- Closes the open back of a prosthetic shin and carries the charging socket. A clinic takes it off to change the battery.
- Datum: knee axis, z up, y to the back, x to the outer side.
- Frame: the outside continues its skin, with half width 26.6 and back at y = 48 at z = −85, and 23 and 31 at z = −215.
- Four M2.5 × 10 screws from behind, at x = ±20.2, z = −86 and −177, into seats at y = 27. On the outer side, 1 mm tabs of a battery cover lie under it. Between the screws that cover bulges back to y = 29.9, from x = 17.5 to 22.9 and z = −172 to −89.
- A hydraulic cylinder swings inside and out through the top. Behind y = 27 it begins at z = −174. It is 34 mm wide up to z = −93; above that it is 32 mm wide, and stays within x = ±15 behind y = 27. With the knee bent 51°, the upper corners of its motor case come back to x = ±13, y = 44.7, z = −103.
- When the knee bends fully, the thigh socket, tilted as far back as its adapter allows, stops 0.9 mm short of a line from (y, z) = (18, −57) to (52, −107).
- Charging socket: M8, on the centre line at z = −186, panel face at y = 34.5. Its rubber flap has a 14.3 mm bead and a stud 14 mm to the inner side, gripping 3 mm.
- Sun, rain and knocks. 3,000 a year.

The cover is seen and stands in the sun, so it is ASA, which keeps its colour. A curved skin with bosses, 3,000 times a year, is work for an injection mould that parts along the edge facing the frame.

- The wall is 1.6 mm, with a 0.5 mm gap to the frame that hides small errors of both pieces.
- The top is cut along the line under the thigh socket, which leaves two horns beside a notch. The notch is 35.6 mm wide at its narrowest and clears the cylinder's upper end by at least 1.8 mm on each side. The upper lugs reach further in, to x = ±16.4, and clear it by 1.4 mm. The lower lugs reach in as far, but lie under the cylinder's wide part and clear it by about 0.6 mm with the knee bent 51°.
- The upper corners of the motor case would pass a plain back wall by only 0.25 mm, less than moulded pieces may err, so they could rub at every step. The inside is therefore hollowed 0.5 mm deeper at both corners, from the top down to z = −110, which gives them about 0.7 mm and leaves about 1.2 mm of wall.
- Four lugs, 4.5 mm thick, bring the screws down to their seats. On the outer side they are relieved for the battery cover's tabs. Near z = −163 a plain wall would pass that cover's bulge by less than 0.1 mm, so the wall is relieved beside the bulge too, down to z = −172, for a gap of 0.3 mm. This leaves at least 1.1 mm of wall.
- The charging socket sits in a 14 mm well. The flap's bead is 0.3 mm larger and seals there, and its stud buttons into a 2.6 mm hole.
- Wells and lugs have 1° of draft toward the back.

CAD program (build123d, mm):

```python
"""Rear cover."""

import functools
import math
from build123d import *

LEAD = 0.5  # lead-in chamfers
DRAFT = 1
SHUT_OFF = 3  # lean of the edges of an opening, where the halves of its mould shut on each other
SHIN_ROWS = [(-215, 23, -23.5, 31, 2, 2.2), (-200, 24.3, -27, 35.5, 2.3, 2.9), (-180, 25.8, -29.5, 41.5, 2.5, 4.2), (-150, 26.2, -31, 44.5, 2.6, 4.2),
             (-120, 26.3, -32, 47, 2.6, 3.8), (-85, 26.6, -33.5, 48, 2.7, 3.8), (-45, 27, -36, 46, 3.2, 3.5), (-10, 30, -37.5, 44, 3.5, 3.2), (16, 29.6, -36.5, 44, 3.5, 3.2)]
SHIN_FOOT = SHIN_ROWS[0][0]
SHIN_FLOOR = -207
CHEEK_R = 15
CALF_Y, CALF_BLEND = 27, 8  # the side walls keep their depth down to the floor
CELL_WALL_X = 23.2
CALF_EDGE = [(CHEEK_R, 0), (10.5, -20), (10, -42), (19.5, -64), (CALF_Y, -82)]  # y, z of the open back
COVER_SCREW_X, COVER_RIB_X, COVER_RIB_H = 20.2, 17.8, 6
COVER_SCREWS = [(CALF_Y, -86), (CALF_Y, -177)]  # y of the seat, z
COVER_WALL, COVER_GAP, COVER_LUG, LUG_HALF, LUG_WELL = 1.6, 0.5, 4.5, 3.7, 5
COVER_ROOF, COVER_NOTCH_Y = [(18, -57), (52, -107)], 34  # y, z; the socket folds over it
PORT_Y = 34.5
PORT_Z = -186
PORT_D = 8
PORT_WELL = 14
FLAP_TAB_Z = 4.5
STRAP_W = 6
STUD_X = 14
STUD_D = 2.6
STUD_GRIP = 3
STUD_SEAT = (-STUD_X, PORT_Y + FLAP_TAB_Z - STUD_GRIP, PORT_Z)
BLOCK_HALF = 17
BARREL_D = 32
CELL = (4, 30, 75)
CELL_Y = 7.5
CELL_PLAY = 0.3
LID_T = 1
LID_GAP = 0.3
GUARD_X = COVER_RIB_X - LID_GAP
GUARD_Y = CELL_Y + CELL[1] / 2 + CELL_PLAY
PLUG_ROOM = 6.2
TROUGH_T = 0.85
GUARD_TOP = COVER_SCREWS[0][1] - COVER_RIB_H / 2 - LID_GAP
GUARD_FOOT = -171.7  # the battery cover's bulge ends here
HOLLOW, HOLLOW_X, HOLLOW_Z = 0.5, (11, 16), (-110, -90)  # extra depth for the motor case's upper corners; the roof ends it above
SIDES = (-1, 1)
AHEAD, BEHIND = (0, -1, 0), (0, 1, 0)


def sin(angle):
    return math.sin(math.radians(angle))


def cos(angle):
    return math.cos(math.radians(angle))


def tan(angle):
    return math.tan(math.radians(angle))


def half_section(*corners):
    """Half section of a turned piece through (diameter, z); a third number is the radius of the arc that ends there."""
    with BuildSketch(Plane.XZ) as half:
        with BuildLine():
            for a, b in zip(corners, corners[1:] + corners[:1]):
                if len(b) == 3:
                    RadiusArc((a[0] / 2, a[1]), (b[0] / 2, b[1]), b[2])
                else:
                    Line((a[0] / 2, a[1]), (b[0] / 2, b[1]))
        make_face()
    return half.sketch


def drilling(at, way, d, depth, point=True, lead=0):
    """The room that a drill leaves, from at along way."""
    tip = d / 2 / tan(70) if point else 0
    mouth = [(d + 2 * lead, 0), (d, lead)] if lead else [(d, 0)]
    with BuildPart() as hole:
        revolve(half_section((0, 0), *mouth, (d, depth), (0, depth + tip)), Axis.Z)
    return Plane(at, z_dir=way) * hole.part


def slab(x, y, z):
    """A box between pairs of coordinates."""
    (x0, x1), (y0, y1), (z0, z1) = sorted(x), sorted(y), sorted(z)
    return Solid.make_box(x1 - x0, y1 - y0, z1 - z0, Plane((x0, y0, z0)))


def tapered(sketch, way, depth, angle=DRAFT):
    """A moulded boss, rib or pocket: it narrows as it runs this way from its sketch."""
    face = sketch.face()
    with BuildPart() as body:
        extrude(face if face.normal_at().dot(Vector(way)) > 0 else -face, amount=depth, taper=angle)
    return body.part


def flowing(rows):
    """Curves that pass through the rows and never overshoot them: the row at any run along them, and the whole run."""
    steps = [math.hypot(b[0] - a[0], max(abs(v - u) for u, v in zip(a[1:], b[1:]))) for a, b in zip(rows, rows[1:])]
    rates = [[(v - u) / h for u, v in zip(a, b)] for a, b, h in zip(rows, rows[1:], steps)]
    slopes = [rates[0], *([2 * p * q / (p + q) if p * q > 0 else 0 for p, q in zip(a, b)] for a, b in zip(rates, rates[1:])), rates[-1]]

    def row(s):
        k = 0
        while k < len(steps) - 1 and s > steps[k]:
            s, k = s - steps[k], k + 1
        t, h = s / steps[k], steps[k]
        return [(1 + 2 * t) * (1 - t) ** 2 * a + t * (1 - t) ** 2 * h * p + t * t * (3 - 2 * t) * b + t * t * (t - 1) * h * q
                for a, b, p, q in zip(rows[k], rows[k + 1], slopes[k], slopes[k + 1])]
    return row, sum(steps)


def even(rows, count):
    """Rows at even steps."""
    row, run = flowing(rows)
    return [row(k * run / (count - 1)) for k in range(count)]


def oval_point(angle, across, deep, full):
    """A point of a superellipse; full is 2 for an ellipse and 4 for a rounded box."""
    r = (abs(cos(angle)) ** full + abs(sin(angle)) ** full) ** (-1 / full)
    return Vector(across * r * cos(angle), deep * r * sin(angle))


def closed_curve(points):
    return Wire([Edge.make_spline(points, periodic=True, parameters=list(range(len(points) + 1)))])


@functools.cache
def shin_body(inset):
    """Skin of frame and rear cover, or the surface that lies inset inside it."""
    return Solid.make_loft([closed_curve([Vector(0, 0, z) + (oval_point(a, half - inset, back - inset, behind) if sin(a) > 0 else oval_point(a, half - inset, -front - inset, ahead))
                                          for a in range(90, 450, 10)]) for z, half, front, back, ahead, behind in even(SHIN_ROWS, 20)])


def frame_side_view(grow=0):
    """The frame seen from the side: round cheeks, the calf's edge, and a closed ring below."""
    edge, floor = [(y + grow, z) for y, z in CALF_EDGE], SHIN_FLOOR + grow
    with BuildSketch(Plane.YZ) as view:
        with BuildLine():
            Spline(*edge, tangents=((0, -1), (0, -1)))
            FilletPolyline(edge[-1], (CALF_Y + grow, floor), (60, floor), radius=CALF_BLEND - grow)
            Polyline((60, floor), (60, SHIN_FOOT - 5), (-50, SHIN_FOOT - 5), (-50, CHEEK_R), (grow, CHEEK_R))
            RadiusArc((grow, CHEEK_R), edge[0], CHEEK_R)
        make_face()
    return view.sketch


def above_roof(drop):
    (y0, z0), (y1, z1) = COVER_ROOF
    with BuildSketch(Plane.YZ) as waste:
        Polygon((-60, z0 - drop), (y0, z0 - drop), (y1, z1 - drop), (y1, 30), (-60, 30), align=None)
    return waste.sketch


def cell_cover_tabs(play=0):
    """The strip that lies under both outer lugs of the rear cover."""
    (y, top), (_, foot) = COVER_SCREWS
    return slab((GUARD_X - 5 * play, 2 * COVER_SCREW_X - COVER_RIB_X + play), (y, y + LID_T), (foot - LUG_HALF - play, top + LUG_HALF + play))


def well(d, x, y, z):
    """A round well or boss of a moulded cover, which widens toward the back."""
    return Plane((x, y, z), z_dir=BEHIND) * Solid.make_cone(d / 2, d / 2 + 20 * tan(DRAFT), 20)


def strap_bed(grow=0):
    return slab((-STUD_X - STRAP_W - grow, 0), (PORT_Y + FLAP_TAB_Z - grow, 60), (PORT_Z - STRAP_W / 2 - LEAD - grow, PORT_Z + STRAP_W / 2 + LEAD + grow))


@functools.cache
def cover_room():
    """Inside of the rear cover, less the lugs and bosses that stand in it."""
    with BuildPart() as room:
        add(shin_body(COVER_WALL))
        add([slab([side * x for x in HOLLOW_X], (40, 60), HOLLOW_Z) & (Pos(0, HOLLOW, 0) * shin_body(COVER_WALL)) for side in SIDES])
        extrude(above_roof(2 * COVER_WALL), amount=40, both=True, mode=Mode.SUBTRACT)
        add([well(PORT_WELL + 2 * COVER_WALL, 0, PORT_Y - 2, PORT_Z), well(STRAP_W + 2 * COVER_WALL, *STUD_SEAT), strap_bed(COVER_WALL), *cover_lugs()], mode=Mode.SUBTRACT)
        add(drilling(STUD_SEAT, AHEAD, STRAP_W - 1.5, STUD_GRIP, False))
    return room.part


def cover_lugs():
    lugs = []
    for side in SIDES:
        for y, z in COVER_SCREWS:
            with BuildSketch(Plane.XZ.offset(-y - 20)) as root:
                SlotCenterPoint((side * (COVER_SCREW_X + 5), z), (side * COVER_SCREW_X, z), 2 * (LUG_HALF + 20 * tan(DRAFT)))
            lugs.append(tapered(root.sketch, AHEAD, 20))
    return lugs


def cover_notch():
    """The cylinder swings in this notch."""
    (_, top), (_, foot) = COVER_ROOF
    with BuildPart() as notch:
        with BuildSketch(Plane.XY.offset(foot)):
            Trapezoid(2 * (BLOCK_HALF + 0.8 + COVER_NOTCH_Y * tan(SHUT_OFF)), COVER_NOTCH_Y, 90 - SHUT_OFF, align=(Align.CENTER, Align.MIN))
        extrude(amount=top - foot)
        add(cover_lugs(), mode=Mode.SUBTRACT)
    return notch.part


def cell_cover_clearance():
    return [cell_cover_tabs(LID_GAP), slab((BARREL_D / 2, CELL_WALL_X), (GUARD_Y, GUARD_Y + PLUG_ROOM + TROUGH_T + LID_GAP), (GUARD_FOOT - LID_GAP, GUARD_TOP + LID_GAP))]


with BuildPart() as cover:
    add(shin_body(0))
    extrude(frame_side_view(COVER_GAP), amount=40, both=True, mode=Mode.SUBTRACT)
    add([lug & shin_body(COVER_WALL / 2) & slab((-CELL_WALL_X - 0.6, CELL_WALL_X + 0.6), (0, 60), (SHIN_FOOT, 0)) for lug in cover_lugs()])
    add(cover_room(), mode=Mode.SUBTRACT)
    add(cell_cover_clearance(), mode=Mode.SUBTRACT)
    extrude(above_roof(0), amount=40, both=True, mode=Mode.SUBTRACT)
    for x, y, z in [(side * COVER_SCREW_X, y, z) for y, z in COVER_SCREWS for side in SIDES]:
        add([well(LUG_WELL, x, y + COVER_LUG, z), drilling((x, y, z), BEHIND, 2.8, COVER_LUG)], mode=Mode.SUBTRACT)
    add(cover_notch(), mode=Mode.SUBTRACT)
    add([strap_bed(), drilling(STUD_SEAT, BEHIND, STUD_D, 20)], mode=Mode.SUBTRACT)
    add([well(PORT_WELL, 0, PORT_Y, PORT_Z), drilling((0, PORT_Y, PORT_Z), AHEAD, PORT_D + 0.3, 3)], mode=Mode.SUBTRACT)

result = cover.part
```
